Two flat steel arms in an electric strike each swing on one of these pins: two per strike, 6,000 a year.

Datum: the flat face of a zinc case on which the arm slides. Below it, an 8.00 mm hole runs 15.2 mm through a boss. Above it lies the arm, 6 mm thick with a ground 9.00 mm bore, chamfered on its upper side. A steel lid covers everything 11 mm above the face.

The pin goes in from above, through the arm, after the arm has been laid in place. It must never work loose, and it must keep the arm flat without pinching it.

With the door forced, the arm loads the pin sideways with 4.1 kN at mid-thickness. In normal use it swings a few degrees per opening, dry.

The pin has three rising steps, so it can be turned from one end and pushed through the arm.

The shank is 8.025 mm, a 0.025 mm press fit in the zinc, and 14.5 mm long, so it uses nearly the whole boss. A 0.4 mm chamfer starts it straight. The journal is 8.94 mm, giving the arm 0.06 mm of play, and 6.3 mm long, 0.3 mm more than the arm is thick.

The 11 mm head holds the arm down. It ends 0.3 mm under the lid, so even a pin that lost its grip could not leave its hole.

The load acts 3 mm above the face: 4,100 x 3 = 12 N m, or about 240 MPa in the shank. Strength is easily reached; dry wear decides the material. It is turned from 16MnCr5, case-hardened, and ground on shank and journal.

CAD program (CadQuery, mm):

```python
"""Arm pin."""

import cadquery as cq

LAND_Y = -1
LID_Y = -12
ARM_T = 6
ARM_BORE = 9
PIN_HOLE = 8
PIN_HEAD = 11
PIN_SHANK = 14.5
PIN_TIGHT = 0.025
PIN_LOOSE = 0.06
JOURNAL_L, PIN_CHAMFER = ARM_T + 0.3, 0.4
PIN_STEPS = [(PIN_HOLE + PIN_TIGHT, -PIN_SHANK, 0), (ARM_BORE - PIN_LOOSE, 0, JOURNAL_L),
             (PIN_HEAD, JOURNAL_L, LAND_Y - LID_Y - 0.3)]  # shank, journal, head: diameter, from, to

pin = cq.Workplane("XY")
for d, start, end in PIN_STEPS:
    pin = pin.union(cq.Workplane("XY", origin=(0, 0, start)).circle(d / 2).extrude(end - start))
pin = pin.faces("<Z").edges().chamfer(PIN_CHAMFER)

result = pin
```
